An actuator's rod needs a bearing at the mouth of its tube, and the travelling nut needs something to hit if the electrical limit fails. One piece does both. Measure from the tube's front face, backwards.
- Rod: 9 mm, anodised aluminium, greased, sliding at 30 mm/s. It is fitted after this piece.
- Tube: bored 10.8 mm, 5.5 mm deep, with 3.2 mm holes through its top and bottom flats at 3.6 mm. The flats are 12 mm apart outside.
- The nut's front face must stop at 5.4 mm; a jam presses with 100 N.
- On one side, spring contacts 4.05 mm wide may pass through the rear of this piece, and reach to 0.8 mm from the tube's front face when the nut is on its stop.
- An O-ring of 1 mm cord lies against the front face and needs support.
- Temperature -10 to 50 °C; 50,000 a year.

The rod arrives last, and that gives a fastening without screws. The guide is a slit sleeve with two 3.15 mm pegs. Pinched, it slides into the tube; the pegs spring into the holes, flush with the outside, and the rod then stops the sleeve from closing again. Unfilled PA6 flexes for this and has no glass to scratch the rod.

The bore is 9.1 mm at the front and opens slightly to the rear with the core's draft. The slit is 4.8 mm wide where the contacts pass, but only 3 mm over the first 0.7 mm, to support the O-ring.

The rear face, at 5.4 mm, is the stop. At 100 N the pegs see 100/(2 x π/4 x 3.15²) = 6.4 MPa in shear. The pressure on the thin edges of the holes is several times that, so the pegs also need adhesive, which seals the holes too, and a jam test.

The model, in CadQuery:

```python
"""Rod guide. A slit sleeve behind z = 0. It is pinched to go in, its two pegs spring out flush into the tube's holes, and the rod then locks them there."""

import math
import cadquery as cq

STROKE = 50
OVERRUN = 1.2
LEAD_IN = 0.3  # at the rear end of the guide's bore
TUBE_H = 12
TUBE_FRONT = 98.2
TUBE_HOLE, TUBE_HOLE_INSET = 3.2, 3.6
MOUTH_D, MOUTH_PLAY = 10.8, 0.05  # the tube's bore, and the play of the sleeve in it and of the pegs in their holes
RAIL_Z = 2.4
ROD_D = 9
ROD_FRONT = 100.8
ROD_L = 59.2
ROD_REAR = ROD_FRONT - ROD_L
GUIDE_D = ROD_D + 0.1  # greased
GUIDE_L = TUBE_FRONT - (ROD_REAR + STROKE + OVERRUN)  # the guide's rear face is the front hard stop
SLIT_W, SLIT_L = 3, 0.7  # the guide's slit behind the O-ring; further back it is twice RAIL_Z wide, for the spring contacts
PEG_CROWN = 0.2
STEM_DRAFT = 2 * math.tan(math.radians(0.5))  # of cored bores


def turned(points):
    """A body of revolution about z, from the (diameter, z) corners of its half section."""
    return (
        cq.Workplane("XZ")
        .polyline([(d / 2, z) for d, z in points])
        .close()
        .revolve(360, (0, 0), (0, 1))
    )


def guide_core():
    """The guide's bore and its slit, which lies on the spring contacts' side."""
    bore = turned([(0, -GUIDE_L), (GUIDE_D + STEM_DRAFT * GUIDE_L + LEAD_IN, -GUIDE_L), (GUIDE_D + STEM_DRAFT * GUIDE_L, LEAD_IN - GUIDE_L), (GUIDE_D, 0), (0, 0)])
    rear = RAIL_Z + STEM_DRAFT / 2 * (GUIDE_L - SLIT_L)
    slit = (
        cq.Workplane("YZ")
        .polyline([
            (-SLIT_W / 2, 0), (-SLIT_W / 2, -SLIT_L), (-RAIL_Z, -SLIT_L), (-rear, -GUIDE_L),
            (rear, -GUIDE_L), (RAIL_Z, -SLIT_L), (SLIT_W / 2, -SLIT_L), (SLIT_W / 2, 0),
        ])
        .close()
        .extrude(TUBE_H / 2)
    )
    return bore.union(slit)


peg, top = TUBE_HOLE - MOUTH_PLAY, TUBE_H / 2
guide = cq.Workplane("XY").circle((MOUTH_D - MOUTH_PLAY) / 2).extrude(-GUIDE_L)
for side in (1, -1):
    guide = guide.union(
        turned([(0, 0), (peg, 0), (peg, top - PEG_CROWN), (peg - 2 * PEG_CROWN, top), (0, top)])
        .rotate((0, 0, 0), (1, 0, 0), -90 * side)
        .translate((0, 0, -TUBE_HOLE_INSET))
    )
guide = guide.cut(guide_core())

result = guide
```
